- A foam cutter lowers its cutting bars on four corner screws. At each corner this part carries a plate that steadies the screw's foot and takes the bar's lower stop.
- Datum: the floor, and the inner face of the corner post, which is 100 mm deep along the machine.
- It stands on a welded foot plate whose top is at 10 mm. The foot plate reaches 70 mm inwards from the post and 85 mm to each side of the post's centre line.
- The carried plate's underside is at 529 mm.
- A 60 mm square tie is welded to its inner side, centred at 50 mm.
- Load: 3 kN down when the drive runs onto the stops, or 12 kN if one corner stops first. It acts 180 mm along the machine from the post's centre line, and 45 mm inwards from the post's inner face.
- Quantity: 240 a year.

What sizes this part is the offset, not the weight. At worst 12 kN acts 180 mm from its centre, a bending moment of 2,160 N m.

A 100 x 60 x 4 tube in S235 is set with its 100 mm side along the machine, in the direction of that moment. Its section modulus is about 30,800 mm³, so bending gives 70 MPa and the direct load another 10 MPa. The load also acts 15 mm inwards of the tube's centre, which adds 8 MPa of bending across the 60 mm side. The total of 88 MPa is under two fifths of yield. In the normal case of 3 kN it is about 22 MPa.

The 100 mm depth also matches the post beside it, and the 60 mm width fits on the foot plate with 10 mm left for a weld. The 60 mm tie meets a flat face wider than itself.

The length is 519 mm, from the foot plate to the carried plate. Both ends are sawn square and nothing is drilled, since every joint is welded. It is painted with the post.

The part in CadQuery (millimetres):

```python
"""Post stub. z = 0 is the top of the foot plate, 10 mm above the floor; x runs across the machine and y along it, from the tube's centre, 30 mm inwards from the post's inner face."""

import cadquery as cq

TUBE = 60
WALL = 4
DEEP_TUBE = 100  # along the machine, as deep as the post
POST_FOOT = (150, 170, 10)
SCREW_FOOT_Z = 529


def hollow(w, h, wall, length):
    """A cold-formed tube."""
    outer = cq.Workplane("XY").rect(w, h).extrude(length).edges("|Z").fillet(2 * wall)
    bore = (
        cq.Workplane("XY")
        .rect(w - 2 * wall, h - 2 * wall)
        .extrude(length)
        .edges("|Z")
        .fillet(wall)
    )
    return outer.cut(bore)


stub = hollow(TUBE, DEEP_TUBE, WALL, SCREW_FOOT_Z - POST_FOOT[2])

result = stub
```
